Balls queue up to the throwing wheels of a table tennis launcher. Without a light gate, the next ball could roll into the wheels before the feeder pushes it. This part is that gate. Datum: centre of its seat; x along the balls' travel, z toward the ball axis.

- Ball axis at z = 22.4; balls are 40 mm and weigh 2.7 g, so their side passes at about z = 2.4, or up to 3.9 when they are pushed to the far side.
- Seat: a channel 7.2 wide. A threaded insert, 4 across with a 5.5 flange, clamps the part there.
- From about x = 10 the channel's wall stands up to z = 0.9.
- The gate must act near x = 27.
- Holding force between 0.1 and 0.4 N, so that the feeder hardly feels it.
- It bends once for every ball, for the machine's life.
- 20,000 a year.

So small a force over several millimetres calls for a thin leaf. It is stamped from stainless spring steel 301, 0.2 thick and 7 wide, which fits the channel with 0.2 play and so cannot turn.

The foot is 8 long with a 4.1 hole for the insert. From there a leg of 24 rises at 14°, over the channel's wall, to a crest about 5.9 high at x = 27. A passing ball presses the crest aside by 2 to 3.5.

From the flange's edge about 24.5 bends freely. The stiffness is 3 × 193,000 × 0.00467 / 24.5³ = 0.184 N/mm, so the leaf pushes the ball sideways with 0.37 to 0.64 N. That is over ten times its weight of 0.026 N, so the ball moves over to the far side, where it bends the leaf by 2 and feels 0.37 N. The stress at the flange is 0.64 × 24.5 / 0.0467 = 336 MPa, low for hard spring steel that bends at every ball.

The holding force acts along the travel, and is smaller than the sideways push. Bent by 2, the leg's end leans back by 1.5 × 2 / 24.5 = 0.12 rad, or 7°, and still rises at 7°. The slope gives 0.37 × tan 7° = 0.045 N, and friction of about 0.2 on the leaf and on the far wall adds 2 × 0.2 × 0.37 = 0.148 N. The gate therefore holds with about 0.19 N, within the 0.1 to 0.4 N asked. A leaf 0.15 thick would be only (0.15 / 0.2)³ = 0.42 times as stiff: it would hold with about 0.08 N and miss the 0.1 N by 0.02 N.

The last 4 turn back down, so the ball rolls off a bend and not off a cut edge.

The model, in build123d:

```python
"""Ball spring. A gate that stands free until a ball bends it 2 to 3.5 mm aside, with 0.37 to 0.64 N. Its foot lies on z = 0, with the hole at the origin."""

from math import cos, radians, sin
from build123d import *

LEAF_T, LEAF_W, LEAF_BEND_R, LEAF_HOLE_D = 0.2, 7, 1, 4.1  # holds back the next ball
LEAF_LEGS, LEAF_ANGLES = (8, 24, 4), (14, -37)
SIDE = Plane.XZ  # sketches seen from the right; w runs out of them, to -y


def polar(r, angle, centre=(0, 0)):
    return centre[0] + r * cos(radians(angle)), centre[1] + r * sin(radians(angle))


with BuildPart() as spring:
    with BuildSketch(SIDE):
        with BuildLine():
            corners, heading = [(-LEAF_LEGS[0] / 2, LEAF_T / 2)], 0
            for leg, angle in zip(LEAF_LEGS, (0, *LEAF_ANGLES)):
                heading += angle
                corners.append(polar(leg, heading, corners[-1]))
            FilletPolyline(*corners, radius=LEAF_BEND_R + LEAF_T / 2)
        trace(line_width=LEAF_T)
    extrude(amount=LEAF_W / 2, both=True)
    Hole(LEAF_HOLE_D / 2, 1)

result = spring.part
```
